- Ties the thin outer wall of a robot's body to its floor plate, at eight places round the edge.
- Wall: 1.2 mm steel, upright, painted, with its outside in full view. No screw head may show there.
- Floor plate: 3 mm steel with a 5.5 mm hole, its centre 15 mm in from the wall's inner face. An M5 screw comes up through it from below, and nobody can reach a loose nut above.
- Room: at two of the places a post stands 16.8 mm to one side of the screw's centre.
- Load: the empty robot, 44 kg, lifted by its body with only four of the eight places carrying. That is 108 N each, pulling the wall up off the floor.
- 8,000 a year, all alike.

An angle of 2 mm DC01, laser cut and bent once, serves all eight places. Its upright leg is 20 mm high. About 16 mm of that is flat above the bend, enough for spot welds to the wall, which leave no screw head outside.

The foot reaches 24 mm inward and has a 6.4 mm hole at 15 mm for a pressed-in M5 clinch nut, so the screw can be driven from below alone. There are 9 mm of sheet beyond the hole's centre.

The lug is 30 mm wide, which clears the post by 1.8 mm. With 108 N at the screw and a lever of 14 mm to the middle of the upright leg, the stress is 108 × 14 / 20 = 76 MPa. In the wall's own 1.2 mm it would be 2.8 times that, so the lug is thicker than the wall.

The model, in CadQuery:

```python
"""Shell lug."""

import cadquery as cq

SHEET = 2
SHANK = {3: 4.2, 4: 5.4, 5: 6.4, 6: 8.7}  # mounting holes of self-clinching nuts and standoffs
LUG_REACH, LUG_HEIGHT, LUG_WIDTH = 15, 20, 30

lug = (
    cq.Workplane("XZ")
    .polyline(
        [
            (-LUG_REACH - 9, 0),
            (0, 0),
            (0, LUG_HEIGHT),
            (-SHEET, LUG_HEIGHT),
            (-SHEET, SHEET),
            (-LUG_REACH - 9, SHEET),
        ]
    )
    .close()
    .extrude(LUG_WIDTH / 2, both=True)
    .edges(cq.selectors.NearestToPointSelector((-SHEET, 0, SHEET)))
    .fillet(SHEET)
    .edges(cq.selectors.NearestToPointSelector((0, 0, 0)))
    .fillet(2 * SHEET)
    .copyWorkplane(cq.Workplane("XY", origin=(0, 0, SHEET)))
    .pushPoints([(-LUG_REACH, 0)])
    .hole(SHANK[5])
)

result = lug
```
